- Job: cushions the edge of the palm against a spring clip that helps to hold a hand prosthesis in place.
- The clip is a steel strip 7.6 mm wide. Its inside has a radius of 12 mm over 152°.
- From one end of that curve it runs straight for 18.2 mm over the palm, to an end with 2.5 mm corners.
- From the other end it runs straight toward a frame on the back of the hand. The frame's edge comes 4.7 mm after the curve and stands 2.5 mm inward from the clip.
- Worn all day against skin, with sweat, soap and daily washing.
- The clip flexes each time it is put on.
- 150 a year.

The clip's bare edges and ends must not reach the skin, so the pad covers its whole inside from the palm end to the frame.

It is foam, 2 mm thick, which brings the inside radius down from 12 to 10 mm. It is cut flat by laser as a plain strip and bent into the clip, where it is bonded. Foam follows the 152° curve without being formed, and a strip like this needs no tool at 150 a year.

The width is the clip's own 7.6 mm, and both ends have 2.5 mm corners, so the edges line up at the palm end. At the other end the pad runs 5 mm past the curve. That is 0.3 mm more than the gap to the frame, so the foam closes up against the frame's edge in the middle of the strip. The rounded corners leave a small gap on each side.

The model, in CadQuery:

```python
"""Clip pad."""

import math
import cadquery as cq

THIN_SHEET = 0.8
FLANK_TURN = 28
CLIP_WIDE = 7.6
CLIP_R = 12
CLIP_REACH = 31
CLIP_CORNER = 2.5
CLIP_PAD = 2
CLIP_PAD_TAB = 5


def rolled(inner, thick, start, turn):
    """The section of a rolled bend; angles count from the plane's first axis."""
    def at(r, angle):
        return r * math.cos(math.radians(angle)), r * math.sin(math.radians(angle))

    middle, end = start + turn / 2, start + turn
    return (
        cq.Workplane("YZ")
        .moveTo(*at(inner, start))
        .lineTo(*at(inner + thick, start))
        .threePointArc(at(inner + thick, middle), at(inner + thick, end))
        .lineTo(*at(inner, end))
        .threePointArc(at(inner, middle), at(inner, start))
        .close()
    )


CLIP_TURN, CLIP_TONGUE = 180 - FLANK_TURN, CLIP_REACH - CLIP_R - THIN_SHEET

inner = CLIP_R - CLIP_PAD
thick = CLIP_PAD
tab = CLIP_PAD_TAB


def clip_end(long):
    return (
        cq.Workplane("XY", origin=(0, -long, inner))
        .box(CLIP_WIDE, long, thick, centered=(True, False, False))
        .edges("|Z and <Y")
        .fillet(CLIP_CORNER)
    )


tongue = (
    clip_end(CLIP_TONGUE)
    .rotate((0, 0, 0), (0, 0, 1), 180)
    .rotate((0, 0, 0), (1, 0, 0), -CLIP_TURN)
)

strip = (
    rolled(inner, thick, 90, -CLIP_TURN)
    .extrude(CLIP_WIDE / 2, both=True)
    .union(clip_end(tab))
    .union(tongue)
)

result = strip
```
